- Side wall of a small cage that guides four plug-in circuit boards into sockets behind a switch panel. Two walls face each other, inner faces 121 mm apart.
- Boards: 120 wide, 1.6 thick, lying flat, their middles 19 and 57 above and below the wall's middle. They are pushed in from the front, with up to 40 N each.
- Front: the switch panel. On its back stand collars, 6 across and 1.5 high, 8.5 outside the inner face and, from the wall's middle, 66.7 and 28.7 above and 9.3 and 47.3 below; at the left wall the top one is missing.
- Rear: a board with the sockets closes the cage 169 behind the panel, held by M3 screws 8.5 outside the inner face, 50 above and below the middle.
- Indoors, coated; 2,000 a year.

Plastic card guides would be eight more parts to buy and fit. I form the guides from the wall itself: for each board, two lips are pressed inward from slots in the sheet, 120 long and 3 high. They stand 2.4 apart for a 1.6 board and hold 2.5 mm of its edge when it is centred.

The wall is 1.5 mm DC01, 170 high, with a 17 mm flange turned outward at each end. The front flange is welded to the panel, the rear one has two M3 threads.

One part should serve both sides. The guides are already symmetrical about the middle, but the panel's collars are not, so I punch their holes twice, once mirrored: eight holes of 6.3. Turned over, the wall drops onto the collars and is located for welding.

Lips, holes and outline come from a turret press with standard forming tools; two bends on the brake finish it.

The part in build123d (millimetres):

```python
"""Card cage side. The right wall (inner face x = 0) and, turned over, the left; four pairs of lips guide the cards into the sockets behind."""

import math
from build123d import *

CARD_SCREW = 69
CARD_Z = [257 - 38 * k for k in range(4)]  # monitor, communication, two supplies
BOARD_T = 1.6
BOARD_DROP = 10.5
CAGE_T = 1.5
CAGE_H = 170
CAGE_L = 169
CAGE_HALF = 60.5
CAGE_FLANGE = 17
GUIDE_Y, GUIDE_L, GUIDE_GAP, GUIDE_H, CAGE_SCREW_Z = 85, 120, 2.4, 3, 50
CAGE_Z = sum(CARD_Z) / len(CARD_Z) - BOARD_DROP + BOARD_T / 2
SLOT_Z = [z - BOARD_DROP + BOARD_T / 2 - CAGE_Z for z in CARD_Z]  # the boards' middle planes, from the cage's middle
CUT = Mode.SUBTRACT


def facing(y):
    """Sketch in x, z; extrudes toward the front."""
    return Plane.XZ.offset(-y)


def span(u0, u1, v0, v1, mode=Mode.ADD):
    """A rectangle by its limits."""
    with Locations(((u0 + u1) / 2, (v0 + v1) / 2)):
        Rectangle(abs(u1 - u0), abs(v1 - v0), mode=mode)


def pierce(plane, points, d, depth):
    """Round holes from a sketch plane."""
    with BuildSketch(plane) as holes:
        with Locations(*points):
            Circle(d / 2)
    extrude(holes.sketch, depth, mode=CUT)


def strip(start, heading, steps, t):
    """Section of sheet t thick, left of a line of flats (lengths) and bends (angle, inside radius)."""
    at, way = Vector(*start), Vector(1, 0).rotate(Axis.Z, heading)
    left = way.rotate(Axis.Z, 90)
    edges = [Edge.make_line(at, at + left * t)]
    for step in steps:
        if isinstance(step, tuple):
            angle, r = step
            centre = at + left * (r + t if angle > 0 else -r)
            for arm in (at - centre, at + left * t - centre):
                edges.append(Edge.make_three_point_arc(*(centre + arm.rotate(Axis.Z, angle * f) for f in (0, 0.5, 1))))
            at, way, left = centre + (at - centre).rotate(Axis.Z, angle), way.rotate(Axis.Z, angle), left.rotate(Axis.Z, angle)
        else:
            edges += [Edge.make_line(p, p + way * step) for p in (at, at + left * t)]
            at += way * step
    section = Face(Wire([*edges, Edge.make_line(at, at + left * t)]))
    return section if section.normal_at().Z > 0 else -section


def folded(corners, t, radius=None):
    """Section of sheet t thick, left of the line through the corners; the inside radius is t, the one given, or a corner's third number."""
    legs = [Vector(*b[:2]) - Vector(*a[:2]) for a, b in zip(corners, corners[1:])]
    steps, used = [], 0
    for corner, a, b in zip(corners[1:], legs, legs[1:]):
        turn, r = math.atan2(a.cross(b).Z, a.dot(b)), (*corner, radius or t)[2]
        setback = (r + t if turn > 0 else r) * math.tan(abs(turn) / 2)
        steps += [a.length - used - setback, (math.degrees(turn), r)]
        used = setback
    return strip(corners[0], math.degrees(math.atan2(legs[0].Y, legs[0].X)), [*steps, legs[-1].length - used], t)


screw = CARD_SCREW - CAGE_HALF
with BuildPart() as side:
    extrude(folded([(CAGE_FLANGE, CAGE_L), (0, CAGE_L), (0, 0), (CAGE_FLANGE, 0)], CAGE_T, 0.8), CAGE_H / 2, both=True)
    for near, far, depth, mode in ((0, CAGE_T, -GUIDE_H, Mode.ADD), (CAGE_T, CAGE_T + GUIDE_H, CAGE_T, CUT)):
        with BuildSketch(Plane.YZ):
            with Locations(*[(GUIDE_Y, z) for z in SLOT_Z]):
                for s in (-1, 1):
                    span(-GUIDE_L / 2, GUIDE_L / 2, s * (GUIDE_GAP / 2 + near), s * (GUIDE_GAP / 2 + far))
        extrude(amount=depth, mode=mode)
    pierce(Plane.XZ, [(screw, s * (z - CAGE_Z)) for z in CARD_Z for s in (-1, 1)], 6.3, -CAGE_T)  # the panel's collars locate it
    pierce(facing(CAGE_L), [(screw, s * CAGE_SCREW_Z) for s in (-1, 1)], 3, CAGE_T)  # tapped M3

result = side.part
```
